An exoskeleton's right leg hangs on a hollow L-shaped arm that slides in two sleeves. A harness lies in a trough in the arm's top. This part shuts the trough and becomes the arm's upper sliding face.

Datum: the wearer's middle plane (x) and the hip axis (distances back).
- Cross part of the arm: x = 30 to 209, 174 to 214 back. Leg part: 44 wide about x = 187, forward to 104 back. Outer rear corner radius 40. Top edges chamfered 1.5.
- Trough: 186 to 210 back, and 37.4 wide in the leg part.
- The arm's top lies 2.86 mm below the sleeves' roofs; about 0.2 mm of play must remain.
- M6 clamp studs pass through. One travels x = 134 to 62 at 196 back; the other 161 to 136 back at x = 187.
- Each clamp presses with up to 4 kN.
- Indoors; 60 a year.

The lid must be flat, thin and free of anything that stands proud, because both sleeves slide over it. I cut it by laser from 6061-T6 sheet, 2.66 mm thick, which leaves the 0.2 mm of play for the clamps to take up.

Along the arm's sides its outline runs 1.5 mm inside the edge, where the arm's chamfer ends, so no lip catches in a sleeve. Two slots 6.6 mm wide let the M6 studs run their full travel.

Three countersunk M3 screws hold it, at x = 55, 105 and 155. They stand 180.5 mm back, on the 12 mm rim in front of the trough; the rear rim is only 4 mm wide. Their countersinks are 1.7 mm deep, so 1 mm of sheet remains under each head.

The holes are drilled in a jig after cutting, and tumbling takes the burrs off the sliding edges.

CAD program (CadQuery, mm):

```python
"""Right arm lid."""

import cadquery as cq

LEG_X = 187  # middle plane of each leg
WIDTH_TRAVEL = 72
DEPTH_TRAVEL = 25
CLEARANCE = {2.5: 2.9, 3: 3.4, 4: 4.5, 5: 5.5, 6: 6.6, 8: 9}
SUNK_HEAD = 2.24  # ISO 10642 head, in thread diameters
STUD_SLOT = 6.6  # for the M6 studs of the cam levers
CORNER = 3.5  # milled inside corners
DEEP_CORNER = 5
ARM_LID_T = 2.66
CARRIER_STUD = 161
ARM_NOSE = 104
ARM_W = 44
TONGUE_END = 30
TONGUE_FRONT = 174
TONGUE_REAR = 214
BLOCK_STUD = (134, 196)
ARM_LID_SCREWS = [(x, -180.5) for x in (55, 105, 155)]


def arm_plate(inset, thickness):
    """The right pelvis arm from above."""
    half, front, rear = ARM_W / 2 - inset, -TONGUE_FRONT - inset, -TONGUE_REAR + inset
    return (
        cq.Workplane("XY")
        .polyline([
            (TONGUE_END, front),
            (TONGUE_END, rear),
            (LEG_X + half, rear),
            (LEG_X + half, -ARM_NOSE),
            (LEG_X - half, -ARM_NOSE),
            (LEG_X - half, front),
        ])
        .close()
        .extrude(thickness)
        .edges("|Z and >X and <Y").fillet(40 - inset)
        .edges("|Z and >Y").fillet(DEEP_CORNER)
        .edges(cq.selectors.NearestToPointSelector((LEG_X - half, front, thickness / 2)))
        .fillet(CORNER + inset)
    )


lid = (
    arm_plate(1.5, ARM_LID_T)
    .faces(">Z").workplane(origin=(0, 0, 0))
    .moveTo(LEG_X, DEPTH_TRAVEL / 2 - CARRIER_STUD)
    .slot2D(DEPTH_TRAVEL + 6, STUD_SLOT, 90)
    .moveTo(BLOCK_STUD[0] - WIDTH_TRAVEL / 2, -BLOCK_STUD[1])
    .slot2D(WIDTH_TRAVEL + 6, STUD_SLOT)
    .cutThruAll()
    .faces(">Z").workplane(origin=(0, 0, 0))
    .pushPoints(ARM_LID_SCREWS)
    .cskHole(CLEARANCE[3], SUNK_HEAD * 3, 90)
)

result = lid
```
